The control console of a gas cart is a folded 1.5 mm steel sheet with open ends, and this part closes its right end and holds it to an upright strip on the cart. Measured forward from the strip's face and up from the console's bottom, the sheet's outside rises from 105.5 mm forward at height 0 to 105.5 mm at 89 mm, then slopes back to 1.5 mm at 253 mm, with inside fold radii of 1.5 mm; the 20 mm wide strip has 4.5 mm holes 9 mm inward of the console's end, 16.5, 126.5 and 236.5 mm up, reached from inside the cart. The part takes half of the console's 4 kg and of a 200 N push on its front edge, 120 N in all, and screens a 230 V switch whose middle lies 51 mm inside; 40 are made a year.

Closing the end and holding the console can be done by one sheet with a single bend. The side plate fits inside the console's folds: 101 mm deep, 246 mm high at the back and 87 mm at the front. Its front corners are rounded by 1.5 mm to follow the folds, so the joint can be welded without a gap. No opening wide enough for a finger is left beside the 230 V switch.

At the back a flange 19 mm wide and 236 mm high turns inward and lies on the cart's strip. It has three 3.3 mm holes for 4.2 mm tapping screws, which come from inside the cart and don't show.

The 120 N acts 105.5 mm forward, which makes 12.7 N m. Over the 220 mm between the outer screws that is a pull of about 58 N, little for 1.5 mm sheet.

DC01 welds to the console's steel, and laser and brake suit 40 a year.

The model, in OpenSCAD:

```openscad
// Right cheek. x = 0 is the console's end, and its inside lies toward -x.
// y counts from the cart's middle, with forward toward -y, and z from the floor:
// the strip's face lies at y = -297.5, the console's bottom at z = 416.

$fn = 96;

SHEET = 1.5;
PILOT = 3.3;  // for 4.2 tapping screws
CASTOR_H = 92;
PAD_T = 8;
BASE_Z = CASTOR_H + PAD_T;
CUBE = 600;
BAR = 30;
SPAN = CUBE - 2 * BAR;
DECK_Z = BASE_Z + (CUBE + BAR) / 2;
BAY_H = (SPAN - BAR) / 2;
HIGH_BAY = DECK_Z + BAY_H / 2;
PANEL_W = SPAN - 2;
PANEL_H = BAY_H - 2;
PANEL_FACE = CUBE / 2 - 1;
BATTEN_W = 20;
BATTEN_HOLES = [-110, 0, 110];
BATTEN_X = (SPAN - BATTEN_W) / 2;
CONSOLE_FRONT = -403;
CONSOLE_KNEE = 505;
CONSOLE_LOW = HIGH_BAY - PANEL_H / 2;
CONSOLE_TOP = HIGH_BAY + PANEL_H / 2;
CONSOLE_TILT = atan2(CONSOLE_TOP - CONSOLE_KNEE, -PANEL_FACE - CONSOLE_FRONT);
CHEEK_FLANGE = 236;
eps = 0.01;

function arc(centre, r, from, to, steps = 24) =
    [for (k = [0 : steps]) let (a = from + (to - from) * k / steps)
        centre + r * [cos(a), sin(a)]];

module make_left_cheek() {
    drop = SHEET / cos(CONSOLE_TILT);
    slope = tan(CONSOLE_TILT);
    front = CONSOLE_FRONT + SHEET;
    back = -PANEL_FACE - SHEET;
    low = CONSOLE_LOW + SHEET;
    bend = [2 * SHEET, back];

    difference() {
        union() {
            // Side plate, rounded at both front corners
            rotate([90, 0, 90])
                linear_extrude(SHEET)
                    hull() {
                        polygon([
                            [back, CONSOLE_TOP - drop - SHEET * slope],
                            [front + SHEET, low],
                            [back, low]
                        ]);
                        translate([front + SHEET, CONSOLE_KNEE - 2 * drop + 2 * SHEET * slope])
                            circle(SHEET);
                        translate([front + SHEET, low + SHEET])
                            circle(SHEET);
                    }

            // Folded flange, with an inside radius of one thickness
            translate([0, 0, HIGH_BAY - CHEEK_FLANGE / 2])
                linear_extrude(CHEEK_FLANGE)
                    polygon(concat(
                        [[BATTEN_W - 1, SHEET - PANEL_FACE]],
                        arc(bend, 2 * SHEET, 90, 180),
                        [[0, back - 0.5], [SHEET, back - 0.5]],
                        arc(bend, SHEET, 180, 90),
                        [[BATTEN_W - 1, -PANEL_FACE]]
                    ));
        }

        for (z = BATTEN_HOLES)
            translate([PANEL_W / 2 - BATTEN_X, SHEET - PANEL_FACE + eps, HIGH_BAY + z])
                rotate([90, 0, 0])
                    cylinder(d = PILOT, h = SHEET + 2 * eps);
    }
}

mirror([1, 0, 0])
    make_left_cheek();
```
